Bar the mouth of a frame rack with one captive piece that swings on the right wall. Origin on its upright pivot axis at table height; x right, y rearward, z up, in mm.

It turns on two 2 mm dowels fixed in it, running in the wall above and below. Seated frames are 228 discs centred at x −105.5, y 94.9, from z 12.5 to 128.9; the swing must miss them.

A 3.5 mm wide spring round the upper dowel pushes up at z 139.7. Pressed down 2.3, the piece stops on the wall at z 137.4. Released, it rises into a catch 3.1 wide with its roof at z 6.3. Catches lie at 12° (open) and 322° (shut), clockwise from straight back. Open, it parks in a groove from y 21.5 to 27.5, floor at x 3. Stay between z 0 and 142.9.

Frames can press with 64 N in all. Wet cleaning. 1,000 a year.

The 3.1 mm catch suits 3 mm round wire, so the piece is a U bent from hard-drawn 301 and passivated.

The pivot is √(105.5² + 94.9²) = 141.9 mm from the frames' centre. Arms of 26 mm let the bar pass their rims by 141.9 − 114 − 26 − 1.5 = 0.4 mm. Open at 12°, the same arms put the bar in its groove, 0.9 mm off the floor.

The lower arm's axis is at z 4.8, its top against the catch roof. The upper arm's axis is at z 141.2, its underside on the spring. Bends of 6 mm centreline radius leave the bar straight from z 10.8 to 135.2, past every frame.

With 64 N spread over the frames, a pin-ended bar sees 64 × (136.4/4 − 115.2/8) = 1,260 N·mm, or 476 MPa. Spring temper bears that.

The dowel holes are reamed in line, 0.01 mm under size. Each arm runs 2.5 mm past its dowel's axis, so that the upper one meets the spring on both sides of the dowel, and ends in a 0.5 mm chamfer.

CAD program (FreeCAD, mm):

```python
"""Lock rod. The holes for its pins lie on the z axis, and the arms point along +y."""

import math

import FreeCAD as App
import Part
from FreeCAD import Vector

HEIGHT = 142.9
STEP_LOW = 4.5
STEP_HIGH = HEIGHT - 5.5
ROD_D, ROD_ARM = 3, 26
ROD_TAIL, ROD_CHAMFER = 2.5, 0.5  # the arms run on past their pins, over the spring, and end in a chamfer
ROD_BEND = 2 * ROD_D  # the least for spring wire
CATCH_DEPTH = 1.8
LOCK_PUSH = 2.3
CATCH_Z = STEP_LOW + CATCH_DEPTH
ARM_LOW, ARM_HIGH = CATCH_Z - ROD_D / 2, STEP_HIGH + LOCK_PUSH + ROD_D / 2
LOCK_PIN_D = 2
LOCK_PIN_PRESS = 0.01

bend_y = ROD_ARM - ROD_BEND
bend_low, bend_high = ARM_LOW + ROD_BEND, ARM_HIGH - ROD_BEND
bend_mid = ROD_BEND * math.sqrt(0.5)

path = Part.Wire([
    Part.makeLine(Vector(0, -ROD_TAIL, ARM_LOW), Vector(0, bend_y, ARM_LOW)),
    Part.Arc(Vector(0, bend_y, ARM_LOW),
             Vector(0, bend_y + bend_mid, bend_low - bend_mid),
             Vector(0, ROD_ARM, bend_low)).toShape(),
    Part.makeLine(Vector(0, ROD_ARM, bend_low), Vector(0, ROD_ARM, bend_high)),
    Part.Arc(Vector(0, ROD_ARM, bend_high),
             Vector(0, bend_y + bend_mid, bend_high + bend_mid),
             Vector(0, bend_y, ARM_HIGH)).toShape(),
    Part.makeLine(Vector(0, bend_y, ARM_HIGH), Vector(0, -ROD_TAIL, ARM_HIGH)),
])
profile = Part.Wire([Part.makeCircle(ROD_D / 2, Vector(0, -ROD_TAIL, ARM_LOW), Vector(0, 1, 0))])
rod = path.makePipeShell([profile], True, False)

ends = [e for e in rod.Edges if abs(e.CenterOfMass.y + ROD_TAIL) < 0.01]
rod = rod.makeChamfer(ROD_CHAMFER, ends)

for z in (ARM_LOW, ARM_HIGH):
    rod = rod.cut(Part.makeCylinder((LOCK_PIN_D - LOCK_PIN_PRESS) / 2, 2 * ROD_D, Vector(0, 0, z - ROD_D)))

result = rod
Part.show(result)
```
